- A toothed belt's far wheel turns on this part, which is also slid along the floor to tension the belt.
- Datum: the floor below the wheel's axle, at the face against which the wheel's hub is clamped. The belt runs off toward −x; y points to the wheel.
- Axle: an M3 screw along y, 24.3 mm above the floor. Hub 8.6 mm long, belt centred at y 4.3.
- Both strands together pull with about 50 N.
- Floor screws: M3 from below at x −23 and −3, y 13, in slots that allow 2.8 mm either way along x.
- Room: up to y 11, a carriage comes to x −12, its lowest point there 27 mm above the floor. That lowest part, a belt clamp, runs on to y 14.3. Beyond y 11 the carriage also comes to x −5.5, there 31 mm above the floor, and a thin flag hangs from it at y 16.8 to 17.8, which comes to x 8 and down to 5 mm above the floor. End wall at x 22.
- 200 pieces a year, used dry.

Belt tension tries to tip this bracket toward −x, so its foot should reach that way. It extends 31 mm toward the pull and only 9 mm behind the axle. The 50 N at 24.3 mm make 1,215 N mm; the rear screw, 28 mm from the toe's edge, holds that with about 43 N.

The carriage comes over the toe. The upright is therefore 16 mm wide only round the axle. At x −7 it steps down, then slopes to 12 mm at the toe, well under the 27 mm limit. With the bracket slid fully toward the carriage, 2.2 mm still separates them. The carriage's flag passes 3 mm above the foot, behind the nuts.

It is an angle of 2 mm 5052, laser-cut with one bend. The 3.1 mm axle hole is drilled afterwards, which keeps the wheel level with the belt. The 22 mm foot passes under the wheel and has two 4.2 mm holes for pressed-in M3 nuts, so both tension screws are worked from below.

The part in CadQuery (millimetres):

```python
"""Idler bracket. Angle for the X idler; slots in the chassis let it tension the belt"""

import cadquery as cq

SHEET = 2
PLATE = 3
CLINCH_HOLE = {3: 4.2, 4: 5.4}
FOOT_H = 5
CHASSIS_Z = FOOT_H + SHEET
FLOOR_Z = CHASSIS_Z + PLATE
PULLEY_D = 12.22
BELT_T = 0.6
BELT_BACK = PULLEY_D / 2 + BELT_T
TONGUE_Z = 41
X_BELT_Z = TONGUE_Z - BELT_BACK
IDLER_FOOT_SCREWS = [(-23, 13), (-3, 13)]
AXLE_HOLE = 3.1

half, toe, z = 9, IDLER_FOOT_SCREWS[0][0] - 8, X_BELT_Z - FLOOR_Z

wall = (
    cq.Workplane("XZ")
    .polyline([(toe, 2 * SHEET), (half, 2 * SHEET), (half, z + 7), (2 - half, z + 7), (2 - half, z - 3), (toe, 12)])
    .close()
    .extrude(SHEET)
    .edges("|Y and (not <Z)")
    .fillet(3)
)

# A square bend of inside radius SHEET and its leg
flange = (
    cq.Workplane("YZ", origin=(toe, 0, 0))
    .moveTo(-SHEET, 2 * SHEET + 1)
    .lineTo(-SHEET, 2 * SHEET)
    .tangentArcPoint((SHEET, 0), relative=False)
    .lineTo(22 - SHEET, 0)
    .lineTo(22 - SHEET, SHEET)
    .lineTo(SHEET, SHEET)
    .tangentArcPoint((0, 2 * SHEET), relative=False)
    .lineTo(0, 2 * SHEET + 1)
    .close()
    .extrude(half - toe)
)

result = (
    wall.union(flange)
    .copyWorkplane(cq.Workplane("XZ", origin=(0, -SHEET, z)))
    .hole(AXLE_HOLE, SHEET)
    .copyWorkplane(cq.Workplane("XY", origin=(0, 0, SHEET)))
    .pushPoints(IDLER_FOOT_SCREWS)
    .hole(CLINCH_HOLE[3], SHEET)
)
```
